Between a crawler's gearbox and its front axle runs a short shaft that bends at both ends and changes length. This is the outer half, on the gearbox side.

Datum: the centre of its universal joint; z towards the axle.
- Joint: a barrel cross 2 mm across and 3 mm long turns in this part. A 1 mm pin, fast in the cross, runs in a cup of 4.4 mm bore whose lip stands at z 1.3. Swing up to 20° each way.
- Mating slider: glass-filled nylon, 2.2 mm square with 0.5 mm corner radii. Its tip is at z 8.7, and its square ends at z 18.3, where a 3.2 mm round stem begins. It moves 0.3 mm each way.
- Torque 60 mN m at peak, about 980 rpm, in dust.
- 20,000 a year.

Sliding under torque against glass-filled nylon calls for a different, slippery plastic, so I mould this half in acetal.

The sleeve is 16 mm long, which leaves 2.3 mm to the slider's round stem. Its square bore is 9.5 mm deep: the slider engages over 7.3 mm and has 2.2 mm left before the floor. The bore measures 2.46 mm at the mouth and tapers by 0.55° a side, so the core pulls out and the slider's tip is guided most closely. Outside it is 4.5 mm, with 0.76 mm of wall at the corners.

The joint end is a 4.2 mm ball, bored 2.1 mm for the cross. Its slot flares just enough for the pin to swing 20° and leaves the ball closed, so there are no free prongs to spread. The 3.2 mm stem behind it clears the cup's lip at that angle and sees about 9 MPa.

The model, in FreeCAD:

```python
"""Front drive sleeve."""

import math
import FreeCAD as App
import Part
from FreeCAD import Vector

SIDES = (-1, 1)  # toward -x and +x
YOKE_D = 4.2
YOKE_SLOT = 1.2
CROSS_D = 2
CROSS_L = 3
YOKE_BORE = CROSS_D + 0.1
DRIVE_SWING, STEM_R, STEM_FROM = 20, 1.6, 2  # the driveshafts' moulded yokes are closed balls
SPLINE = 2.2
SLEEVE_D = 4.5
SLEEVE_BORE_L = 9.5
FRONT_SLEEVE_L = 16


def polar(radius, angle, centre=(0, 0)):
    return (centre[0] + radius * math.cos(math.radians(angle)), centre[1] + radius * math.sin(math.radians(angle)))


def slot_roof(swing):
    """Corners (y, z) of the roof under which a joint's pin swings so far each way."""
    half, ridge = YOKE_D / 2 + 0.5, YOKE_SLOT / 2 / math.cos(math.radians(swing))
    eaves = ridge + half * math.tan(math.radians(swing))
    return [(half, eaves), (0, ridge), (-half, eaves)]


def ball_slot():
    """A driveshaft joint's slot, which flares to both sides and leaves the ball closed."""
    roof = slot_roof(DRIVE_SWING)
    corners = [*roof, *[(-y, -z) for y, z in roof]]
    points = [Vector(-YOKE_SLOT / 2, y, z) for y, z in corners]
    return Part.Face(Part.makePolygon(points + points[:1])).extrude(Vector(YOKE_SLOT, 0, 0))


def make_yoke(slot, *stem):
    """A slotted ball at the origin, bored along x for the cross; the stem's corners (radius, z) start on the ball."""
    bottom = Vector(0, 0, -YOKE_D / 2)
    points = [Vector(0, r, z) for r, z in stem]
    ball = Part.Arc(bottom, Vector(0, YOKE_D / 2, 0), points[0]).toShape()
    profile = Part.Wire([ball, *Part.makePolygon(points + [bottom]).Edges])
    yoke = Part.Face(profile).revolve(Vector(0, 0, 0), Vector(0, 0, 1), 360)
    for s in SIDES:  # cheeks
        corner = Vector(s * (CROSS_L / 2 + 1) - 1, -YOKE_D / 2, -YOKE_D / 2)
        yoke = yoke.cut(Part.makeBox(2, YOKE_D, YOKE_D, corner))
    yoke = yoke.cut(slot)
    return yoke.cut(Part.makeCylinder(YOKE_BORE / 2, YOKE_D, Vector(-YOKE_D / 2, 0, 0), Vector(1, 0, 0)))


MOULDED_NECK = [polar(YOKE_D / 2, DRIVE_SWING), (STEM_R, STEM_FROM)]


def spline_section(width, radius, z):
    """A rounded square with its corners on the x and y axes."""
    reach = (width / 2 - radius) * math.sqrt(2)
    edges = []
    for angle in (0, 90, 180, 270):
        centre, following = polar(reach, angle), polar(reach, angle + 90)
        start, middle, end = [Vector(*polar(radius, angle + a, centre), z) for a in (-45, 0, 45)]
        edges.append(Part.Arc(start, middle, end).toShape())
        edges.append(Part.makeLine(end, Vector(*polar(radius, angle + 45, following), z)))
    return Part.Wire(edges)


def sleeve_bore(length):
    """The spline's bore, which narrows away from the sleeve's end."""
    width, radius = SPLINE + 0.26, 0.6
    inset = SLEEVE_BORE_L * math.tan(math.radians(0.55))
    mouth = spline_section(width, radius, length)
    end = spline_section(width - 2 * inset, radius - inset, length - SLEEVE_BORE_L)
    return Part.makeLoft([end, mouth], True, True)


def drive_sleeve(length):
    start = length - SLEEVE_BORE_L
    sleeve = make_yoke(ball_slot(), *MOULDED_NECK, (STEM_R, start - 2), (SLEEVE_D / 2, start - 1), (SLEEVE_D / 2, length), (0, length))
    return sleeve.cut(sleeve_bore(length)).removeSplitter()


result = drive_sleeve(FRONT_SLEEVE_L)
Part.show(result)
```
